The electrical cabinet of a vineyard sprayer needs a rear wall that also carries three sealed units inside. Heights count from the foot of its two rear posts, 40 mm slotted profiles centred at ±265 mm. Side rails meet the posts from behind up to 75 mm, and the roof lies at 1510 mm. The units, under 2 kg together, hang on pairs of M4 screws: 214 mm apart at 955 mm, 174 mm apart at 1185 mm and 134 mm apart at 1345 mm. Eight 9 mm hoses and seven thin cables come through from the pump's side, spread over ±132 mm, the hoses at 139 mm height and the cables at 175 mm. Rain and spray reach the outside. One per robot, 20 a year.

The wall carries little, so 2 mm 5052 aluminium is enough, laser-cut flat and left bare. It is 570 mm wide, flush with the posts' outer faces. It runs from 85 to 1510 mm, which leaves 10 mm above the side rails, so it goes on after the frame is bolted up.

Six 6.6 mm holes, three on each post, take M6 screws into nuts in the slots.

A 2 mm sheet is too thin for M4 threads. Six 5.4 mm holes take clinch nuts, pressed in from behind, so the units can be changed from inside the cabinet alone.

All the lines share one slot, 290 x 70 mm with round ends, centred at 160 mm. It covers their ±132 mm spread, and a single length of rubber edge trim protects them.

CAD program (CadQuery, mm):

```python
"""Cabinet back, drawn flat: y runs up from the posts' foot, z into the cabinet.

Frame coordinates, used for the heights below, count from 335 under that foot.
"""

import cadquery as cq

BOTH = (-1, 1)
CLEAR = {3: 3.4, 4: 4.5, 5: 5.5, 6: 6.6, 8: 9, 10: 11, 12: 13.5}
CLINCH = {4: (5.4, 7.9, 2), 5: (6.4, 8.7, 2), 6: (8.75, 11, 4)}  # hole, body and height of self-clinching nuts
SKIN = 2  # covers and panels
MODULES = {  # length, width and height of each cased unit
    "Servo drive": (130, 80, 45), "Computer": (150, 110, 60), "Converter": (130, 80, 40), "Radio": (80, 60, 30),
    "Safety relay": (90, 45, 75), "Contactor": (70, 50, 70), "Main breaker": (80, 45, 60), "Tractor converter": (50, 40, 24),
    "Fused terminals": (200, 50, 50), "Actuator driver": (200, 70, 36), "Network switch": (120, 60, 30), "Board case": (160, 160, 64)}
EAR = 14
BAR = 40
SIDE_Y = 265
FACE_Y = SIDE_Y + BAR / 2
BASE_Z = 335
ROOF_Z = 1845
PUMP_RAIL = 390
BACK_SCREWS = [(s * SIDE_Y, z) for s in BOTH for z in (470, 1180, 1720)]
BACK_PORT, BACK_BOARD, BACK_DRIVER, BACK_SWITCH = (0, 495), (0, 1520), (0, 1290), (0, 1680)
BACK_PORT_SIZE = (290, 70)


def module_ears(name, x=0, y=0):
    return [(x + s * (MODULES[name][0] + EAR) / 2, y) for s in BOTH]


def back_ears():
    return module_ears("Actuator driver", *BACK_DRIVER) + module_ears("Network switch", *BACK_SWITCH) + module_ears("Board case", *BACK_BOARD)


back = (
    cq.Workplane("XY", origin=(0, -BASE_Z, 0))
    .moveTo(0, (PUMP_RAIL + 30 + ROOF_Z) / 2)
    .rect(2 * FACE_Y, ROOF_Z - PUMP_RAIL - 30)
    .extrude(SKIN)
    .edges("|Z")
    .fillet(2)
    .pushPoints(BACK_SCREWS)
    .circle(CLEAR[6] / 2)
    .cutBlind(SKIN)
    .pushPoints(back_ears())
    .circle(CLINCH[4][0] / 2)
    .cutBlind(SKIN)
    .pushPoints([BACK_PORT])
    .slot2D(*BACK_PORT_SIZE)
    .cutBlind(SKIN)
)

result = back
```
